- Links the servo side of a robot's elbow to the forearm. All lengths are from the elbow axis, and both seats lie in one plane; mm.
- Hub on the servo's horn: a 10 mm spigot, 2.5 high, and four M2 screws on a 16 circle, set at 45° to the arm.
- Block of the forearm: end face 30 × 15, centred 55 out, with M4 threads at 46 and 64.
- Room over the plane: 8 along the middle, screw heads included.
- Load: the servo's 3 N m, and 470 N along the arm when the hand is tugged sideways, acting 2.5 under the plane.
- 48 a year, two in each robot.

Both seats lie in one plane, so a flat strip is enough: laser-cut from 3 mm sheet, with the small horn holes drilled. With a head on top it stays inside the 8 mm.

It is 22 mm wide, with a round end about the axis, and runs to 70 mm, the block's far edge. The 470 N is worst across the 10.1 mm centre hole, where (22 − 10.1) × 3 = 36 mm² is left: 13 MPa. It acts 4 mm below the strip's middle, which adds 470 × 4 / 18 = 105 MPa of bending.

The 2.4 mm holes leave less than 2 mm of metal to the edge and to the centre hole. Each M2 screw passes 3 / 0.008 / 4 = 94 N there. That is why I take 7075-T6 rather than a soft sheet.

The spigot ends 0.5 mm below the outer face. The M2 heads, 3.8 mm across, stay 8 − 1.9 − 5 = 1.1 mm outside it, so the screws clamp the strip and not the spigot.

The part in build123d (millimetres):

```python
"""Elbow fork."""

import math
from build123d import *

def sin(a):
    return math.sin(math.radians(a))


def cos(a):
    return math.cos(math.radians(a))


LEFT, RIGHT = SIDES = (1, -1)
CLEAR = {2: 2.4, 2.5: 2.9, 3: 3.4, 4: 4.5, 5: 5.5, 6: 6.6, 8: 9}  # ISO 273, medium
FORK_T = 3
FORK_W = 22
BLOCK_X = 55
BLOCK = (30, 15)
BLOCK_PITCH = 18
HORN_PCD = 16
HORN_HUB = dict(outside=[(19.97, 0, 5), (10, 5, 7.5)], bore=[(6, 0, 7.5)])


def rounded(points, radius):
    """A polygon with rounded corners; radius is one for all, or one for each."""
    radii = radius if isinstance(radius, list) else [radius] * len(points)
    with BuildSketch() as sketch:
        Polygon(*points, align=None)
        for point, r in zip(points, radii):
            if r:
                fillet(sketch.vertices().sort_by_distance(point)[0], r)
    face = sketch.face()
    return face if face.normal_at().Z > 0 else -face


def bolt_circle(pcd, count=4, start=45):
    return [(pcd / 2 * cos(start + 360 * k / count), pcd / 2 * sin(start + 360 * k / count)) for k in range(count)]


def bend_radius(t):
    return t if t < 3 else 1.25 * t


def k_factor(t):
    return 0.38 if t < 3 else 0.43


def allowance(t, angle):
    """The flat length of a bend."""
    return math.radians(abs(angle)) * (bend_radius(t) + k_factor(t) * t)


def folded(flat, t, bends):
    """A blank of thickness t, bent at each (x, y, direction of the flange, angle, width), outermost first."""
    part = Solid.extrude(flat, (0, 0, t))
    for x, y, toward, angle, width in bends:
        a = allowance(t, angle)
        frame = Pos(x, y) * Rot(0, 0, toward) * Pos(-a / 2, 0)
        local = part.moved(frame.inverse())
        past = lambda start: Solid.make_box(900, width + 1, 900, Plane((start, -(width + 1) / 2, -450)))
        axis = Axis((0, 0, t + bend_radius(t)), (0, -1, 0)) if angle > 0 else Axis((0, 0, -bend_radius(t)), (0, 1, 0))
        knee = Solid.revolve(Face(Wire.make_polygon([(0, side * width / 2, z) for side, z in ((-1, 0), (1, 0), (1, t), (-1, t))])), abs(angle), axis)
        flange = (local & past(a)).moved(Pos(-a, 0, 0)).rotate(axis, abs(angle))
        part = local.cut(past(0)).fuse(knee, flange).solid().transform_shape(Matrix(frame.wrapped.Transformation()))
    return part


FORK_SCREWS = [(BLOCK_X + side * BLOCK_PITCH / 2, 0) for side in SIDES]


def elbow_fork_blank():
    end = BLOCK_X + BLOCK[0] / 2
    with BuildSketch() as flat:
        Circle(FORK_W / 2)
        add(rounded([(0, -FORK_W / 2), (end, -FORK_W / 2), (end, FORK_W / 2), (0, FORK_W / 2)], [0, 3, 3, 0]))
        Circle(HORN_HUB["outside"][-1][0] / 2 + 0.05, mode=Mode.SUBTRACT)
        with Locations(bolt_circle(HORN_PCD)):
            Circle(CLEAR[2] / 2, mode=Mode.SUBTRACT)
        with Locations(FORK_SCREWS):
            Circle(CLEAR[4] / 2, mode=Mode.SUBTRACT)
    return flat.face(), FORK_T, []


blank = elbow_fork_blank()

with BuildPart() as part:
    add(folded(*blank))

result = part.part
```
